A bracket holds the shoulder servo inside the hollow ear of a robot arm's turret. The servo is screwed to it on the bench; then both slide outward into place. Distances are from the shoulder axis and the arm's mid-plane.

- Servo: case 42 x 20.5 mm, upright, its middle 10.75 mm below the axis. Ear holes 48 x 10 mm; the ears' front face lies 43.5 mm out, and the output points inward.
- Turret: level seats 40.2 mm below the axis, from 20.6 to 30 mm out, with two 2.2 mm screws 23.6 mm out and 9.2 mm to each side, driven from straight above. Ribs in the ear meet the bracket's front face as a stop, and take the servo's torque.
- A 7 mm spring passes 31.75 mm out and sweeps 10 mm to each side at seat height.
- Load: 17 N downward on the output, 28 mm out.
- 10,000 a year.

The ribs take the torque, so this piece only has to carry 17 N and keep the servo upright. ABS does that, moulded with one slide for the soles and their holes.

A 2.5 mm plate takes the servo through a window with 0.25 mm play a side. Bosses behind its four holes deepen them to 6.5 mm, since 2.5 mm of plastic gives a 2.2 mm screw too little thread.

Two feet reach inward from the plate to 20 mm from the mid-plane. This puts the screws in front of the servo, where a straight driver gets down to them. It also puts the load, at 28 mm, above the soles, so it presses the bracket down and does not tip it.

The spring needs a way through the feet: a slot 22.6 x 8.3 mm. It leaves little sole at each side, so an upright flange 1.9 mm thick runs along each outer edge and carries the foot past the slot.

The part in build123d (millimetres):

```python
"""Shoulder mount. Takes the shoulder servo's four ear screws on the bench, then slides on the turret's rails to its stop and is screwed down. The origin lies in the arm's mid-plane, 76 mm below the shoulder axis; y runs outward, z up"""

from math import radians, tan
from build123d import *

PLATE_T = 4
SHOULDER_Z = PLATE_T + 72
DRAFT = 1
LEAST_DRAFT = 0.6
PILOT_D = 1.7
SCREW_HOLE = 2.5
PILOT_DEPTH = 6.5
SERVO_PLAY = 0.25
LARGE = dict(length=42, width=20.5, axis=10.25, top=37.5, collar=39.5, tip=44.5, ear=28, ear_t=2.5, ears=54, holes=(48, 10), hole_d=3.4, spline=5.9, teeth=25, thread=3, lead_z=6.5)
GROMMET_W = 4.2
GROMMET_H = 1
LEAD_T = 1.3
HORN_FLOOR = 1.5
HORN_FACE = LARGE["tip"] + HORN_FLOOR
HUB_Z = 12.5
DECK_T = 2.5
BASE_SERVO_Z = HUB_Z + HORN_FACE
WELL_Z = BASE_SERVO_Z - LARGE["ear"] + DECK_T
MOUNT_Z, MOUNT_T, MOUNT_HALF, MOUNT_SCREWS = WELL_Z + 2.8, 2.5, 13.7, ((9.2, 23.6), (-9.2, 23.6))
SPRING_Y = 31.75
SPRING_WAY_HALF, SPRING_WAY_Y = 11.3, (27.6, 35.9)  # the room that a spring swings in at the deck
FORK_OUT = 28
SHOULDER_SERVO_Y = FORK_OUT + HORN_FACE
BOTTOM = (Align.CENTER, Align.CENTER, Align.MIN)


def lean(height, angle=DRAFT):
    return height * tan(radians(angle))


def outline(points, plane=Plane.XY):
    """A closed outline through corners (u, v) or (u, v, radius)."""
    clockwise = sum(a[0] * b[1] - a[1] * b[0] for a, b in zip(points, [*points[1:], points[0]])) < 0
    with BuildSketch(plane) as shape:
        Polygon(*[p[:2] for p in (points[::-1] if clockwise else points)], align=None)
        for u, v, radius in (p for p in points if len(p) == 3):
            fillet(shape.vertices().sort_by_distance((u, v, 0))[0], radius)
    return shape.sketch


def case_middle(servo):
    return servo["axis"] - servo["length"] / 2


def ear_holes(servo):
    along, across = servo["holes"]
    return [(case_middle(servo) + i * along / 2, j * across / 2) for i in (1, -1) for j in (1, -1)]


def servo_window(servo, plane, side_play=SERVO_PLAY, notch=False):
    """With a notch, the grommet and the lead folded over it can pass"""
    with BuildSketch(plane) as window:
        with Locations((case_middle(servo), 0)):
            RectangleRounded(servo["length"] + 2 * SERVO_PLAY, servo["width"] + 2 * side_play, 0.6)
        if notch:
            with Locations((servo["axis"], 0)):
                RectangleRounded(2 * (GROMMET_H + LEAD_T + SERVO_PLAY), GROMMET_W + 2 * SERVO_PLAY, 0.6)
    return window.sketch


def pilots(points, plane, depth=PILOT_DEPTH, draft=LEAST_DRAFT):
    """Cored holes for the thread-forming screws."""
    mouth = PILOT_D / 2 + lean(PILOT_DEPTH / 2, draft)
    with BuildPart(plane) as holes:
        with Locations(*points):
            Cone(mouth, mouth - lean(depth, draft), depth, align=BOTTOM)
    return holes.part


SHOULDER_SEAT = Plane((0, SHOULDER_SERVO_Y - LARGE["ear"], SHOULDER_Z), x_dir=(0, 0, 1), z_dir=(0, 1, 0))
MOUNT_FACE = SHOULDER_SEAT.offset(-LARGE["ear_t"])
MOUNT_TOP = SHOULDER_Z + case_middle(LARGE) + LARGE["ears"] / 2


def mount_pilots():
    return pilots(ear_holes(LARGE), Plane(MOUNT_FACE.origin, x_dir=(0, 0, 1), z_dir=(0, -1, 0)))


def mount_sole_holes():
    """The holes for its two screws, and the way for the spring."""
    near, far = SPRING_WAY_Y
    with BuildPart() as holes:
        with BuildSketch(Plane.XY.offset(MOUNT_Z)):
            with Locations(*MOUNT_SCREWS):
                Circle(SCREW_HOLE / 2)
            with Locations((0, (near + far) / 2)):
                RectangleRounded(2 * SPRING_WAY_HALF, far - near, 3)
        extrude(amount=MOUNT_T + 0.2)
    return holes.part


face, toe = MOUNT_FACE.origin.Y, MOUNT_SCREWS[0][1] - 3.5
back, low = face - MOUNT_T, MOUNT_Z - 1
foot = MOUNT_Z + MOUNT_T + lean(back - MOUNT_SCREWS[0][1], LEAST_DRAFT)
with BuildPart() as mount:
    for side in (1, -1):  # a foot and its flange
        section = [(6.6, low), (MOUNT_HALF, low), (MOUNT_HALF, MOUNT_TOP - 3), (MOUNT_HALF - 1.9, MOUNT_TOP - 3), (MOUNT_HALF - 1.9, foot), (6.6, foot)]
        extrude(outline([(side * x, z) for x, z in section], Plane.XZ.offset(-back)), amount=back - toe, taper=LEAST_DRAFT)
    extrude(outline([(back, low), (toe, low), (toe, foot + 1.5), (SPRING_Y + 1.5, foot + 2, 2), (back - 4, MOUNT_Z + 14, 4), (back - 2, MOUNT_TOP), (back, MOUNT_TOP)], Plane.YZ), amount=MOUNT_HALF + 1, both=True, mode=Mode.INTERSECT)
    extrude(outline([(-MOUNT_HALF, low), (MOUNT_HALF, low), (MOUNT_HALF, MOUNT_TOP, 2.5), (-MOUNT_HALF, MOUNT_TOP, 2.5)], Plane.XZ.offset(-face)), amount=MOUNT_T)
    with BuildSketch(MOUNT_FACE.offset(-MOUNT_T)):
        with Locations(*ear_holes(LARGE)):
            Circle(2.3)
    extrude(amount=MOUNT_T - PILOT_DEPTH, taper=DRAFT)
    split(bisect_by=Plane.XY.offset(MOUNT_Z))
    extrude(servo_window(LARGE, MOUNT_FACE), amount=-MOUNT_T, mode=Mode.SUBTRACT)
    add(mount_pilots(), mode=Mode.SUBTRACT)
    add(mount_sole_holes(), mode=Mode.SUBTRACT)

result = mount.part
```
